A technician pulls a 1.1 kg fan tray out of a running router by this handle, then carries the tray level with it.

Its two feet stand on a steel wall; take that face as the datum. In front of the wall is a 1.2 mm plate with two 7 mm holes, 39 mm apart, for the feet. Two M3 screws come through the wall from behind and reach 4.9 mm past the datum. Nothing may stand out more than 40 mm from the plate's front. A status lamp sits midway between the feet, 7 mm above their line, and must stay visible.

The pull is up to 60 N. Carrying the tray puts 2.2 N·m on the feet together, in the plane across the line between them when it is held flat. Indoor use, bare hands, 4,000 a year.

Bare hands and a small pull call for a plain U of round bar. Steel bar of 6 mm, cold-heading grade C10C, passes the 7 mm holes with 0.5 mm all round. Two bends of 8.5 mm radius on the bar's axis make the shape, without any joint.

The grip's axis stands 28.5 mm from the wall. This leaves 24.3 mm behind the bar and 33 mm between the legs for the fingers, and the outside stands 30.3 mm from the plate. The bar's upper side is 3 mm above the feet's line, below the lamp.

Both ends are drilled 9 mm deep and tapped M3 for 6.5 mm, so the screws never reach the thread's end. Held flat, each leg takes 1.1 N·m. Round the tapped hole that is 1,100 / 19.9 = 55 MPa, far below yield. Powder coat covers the bar, but the feet stay bare to seat squarely.

The model, in CadQuery:

```python
"""Handle. Its feet stand on y = 0."""

import cadquery as cq

HANDLE_D = 6
HANDLE_SPAN = 39
HANDLE_REACH = 28.5
HANDLE_R = 8.5
HANDLE_TAP, HANDLE_DRILL = 6.5, 9  # M3 in both feet
M3 = 3
M3_CORE = 2.5


def row(count, pitch):
    """Evenly spaced places about zero."""
    return [(i - (count - 1) / 2) * pitch for i in range(count)]


left, right = row(2, HANDLE_SPAN)
path = (
    cq.Workplane("XY")
    .moveTo(left, 0)
    .lineTo(left, HANDLE_R - HANDLE_REACH)
    .tangentArcPoint((left + HANDLE_R, -HANDLE_REACH), relative=False)
    .lineTo(right - HANDLE_R, -HANDLE_REACH)
    .tangentArcPoint((right, HANDLE_R - HANDLE_REACH), relative=False)
    .lineTo(right, 0)
)
handle = cq.Workplane("XZ").moveTo(left, 0).circle(HANDLE_D / 2).sweep(path)
handle = (
    handle.copyWorkplane(cq.Workplane("ZX"))
    .pushPoints([(0, x) for x in (left, right)])
    .cboreHole(M3_CORE, M3, HANDLE_TAP, HANDLE_DRILL)
)

result = handle
```
